Four lifting eyes stand on the upright sides of a 220 kg aluminium platform. The eye bolts are taken out and refitted often, so something harder-wearing than the body must receive them.

- Eye bolt: M12, shank 20.5 mm long, collar 30 mm across, which needs a flat seat.
- Load: 1.1 kN across the bolt's axis, acting 26 mm outside the collar's seat.
- Body: aluminium, solid to 40 mm behind its side face. The deck's top is 29 mm above the axis.
- It must stay in place when the eye bolt is unscrewed.
- It is used outdoors, wet and unpainted.
- Yearly need: 120.

The wear belongs in steel, and the aluminium should get one large thread that is never undone. I turn the insert from 303 stainless, which needs no coating in the wet. It is M20 x 2.5 outside and M12 right through.

A 30 mm flange, 5 mm thick, gives the eye bolt's collar its seat and spreads the sideways pull over the body's face. With the 24 mm below it, the insert is 29 mm long and takes the whole 20.5 mm shank.

The weakest section is the undercut behind the flange, 16.4 mm outside and 12 mm inside. With no help from the flange, 1.1 kN at 35 mm gives 38.5 N m there, or about 125 MPa. Two flats, 27 mm apart, take a spanner, so the insert can be driven tight into thread locker and stays when the eye bolt comes out.

The part in CadQuery (millimetres):

```python
"""Eye insert."""

import cadquery as cq

SIDES = (-1, 1)
PITCH = {3: 0.5, 4: 0.7, 5: 0.8, 6: 1, 8: 1.25, 10: 1.5, 12: 1.75, 20: 2.5, 24: 3}  # ISO coarse threads
LEAD_IN = 0.5
EYE_D = 12
EYE_COLLAR = 30
INSERT_D = 20
INSERT_LENGTH = 24
INSERT_RELIEF = (16.4, 4)
INSERT_FLANGE = 5
INSERT_FLATS = 27


def turned(*points):
    """Turned piece from its half section, as (radius, z)."""
    return cq.Workplane("XZ").polyline(points).close().revolve(360, (0, 0), (0, 1))


def two_flats(across, reach, z, height):
    return (
        cq.Workplane("XY", origin=(0, 0, z))
        .pushPoints([(0, s * (across + reach) / 2) for s in SIDES])
        .box(2 * reach, reach, height, centered=(True, True, False))
    )


def threaded_end(d, pitch, length, relief_d, relief):
    """Outline from the tip of a thread at z = -length to its undercut at z = 0."""
    tip = 0.75 * pitch
    return [(d / 2 - tip, -length), (d / 2, tip - length), (d / 2, -relief), (relief_d / 2, -relief), (relief_d / 2, 0)]


r = EYE_COLLAR / 2
result = (
    turned(
        (0, -INSERT_LENGTH),
        *threaded_end(INSERT_D, PITCH[INSERT_D], INSERT_LENGTH, *INSERT_RELIEF),
        (r, 0),
        (r, INSERT_FLANGE - LEAD_IN),
        (r - LEAD_IN, INSERT_FLANGE),
        (0, INSERT_FLANGE),
    )
    .faces(">Z")
    .workplane()
    .hole(EYE_D)
    .cut(two_flats(INSERT_FLATS, r, 0, INSERT_FLANGE))
)
```
